In each of a pump's two check valves a 4 mm ruby ball rises from a sapphire seat to let solvent by and falls back to hold 275 bar, up to 127 times a minute. This part holds the seat, a disc 6.52 across and 2 thick, flush with its lower end; guides the ball, whose centre rests 2.71 mm above that end; and stops it after about 1.2 mm. It stands in an 8 mm bore between two gaskets 0.7 thick with 2.5 mm holes, in a space that closes to 8.8 mm and must squeeze them by 0.2 mm together. Water, methanol, acetonitrile and ethanol flow through the seat's 3 mm bore, and 1,200 cages are wanted yearly.

Space and gaskets set the length: 8.8 + 0.2 - 1.4 = 7.6 mm. I turn the cage from grade 5 titanium, 7.94 mm across. The seat is pressed into a 6.5 mm recess, 0.02 mm tight. Above it a 5.2 mm chamber, 3.9 mm high, leaves the ball 0.6 mm all round and 1.19 mm of lift. The ball stops against the solid middle of the end wall, and the liquid leaves through four 1.5 mm holes round it. Together they have 7.1 mm², the same as the seat's bore, so the end wall is no narrower than the seat. Outside the wall a recess 0.6 mm deep gathers the four streams into the gasket's 2.5 mm hole, which would otherwise cover most of them. A flat rim 1.4 mm wide remains for that gasket.

The model, in OpenSCAD:

```openscad
// Valve cage.

$fn = 96;

CAGE_D = 8;
CAGE_L = 7.6;
CHAMBER = [5.2, 3.9];    // diameter, length
VALVE_SEAT = [6.5, 2];   // diameter, length
CAGE_HOLE = 1.5;
CAGE_RING = 1.75;
RECESS = 0.6;
eps = 0.01;

difference() {
    cylinder(d = CAGE_D - 0.06, h = CAGE_L);

    translate([0, 0, -eps])
        cylinder(d = VALVE_SEAT[0], h = VALVE_SEAT[1] + eps);
    translate([0, 0, VALVE_SEAT[1] - eps])
        cylinder(d = CHAMBER[0], h = CHAMBER[1] + eps);

    translate([0, 0, CAGE_L - RECESS])
        cylinder(d = CHAMBER[0], h = RECESS + eps);

    // the liquid passes round the ball's stop
    for (a = [0 : 90 : 270])
        rotate([0, 0, a])
            translate([CAGE_RING, 0, -eps])
                cylinder(d = CAGE_HOLE, h = CAGE_L + 2 * eps);
}
```
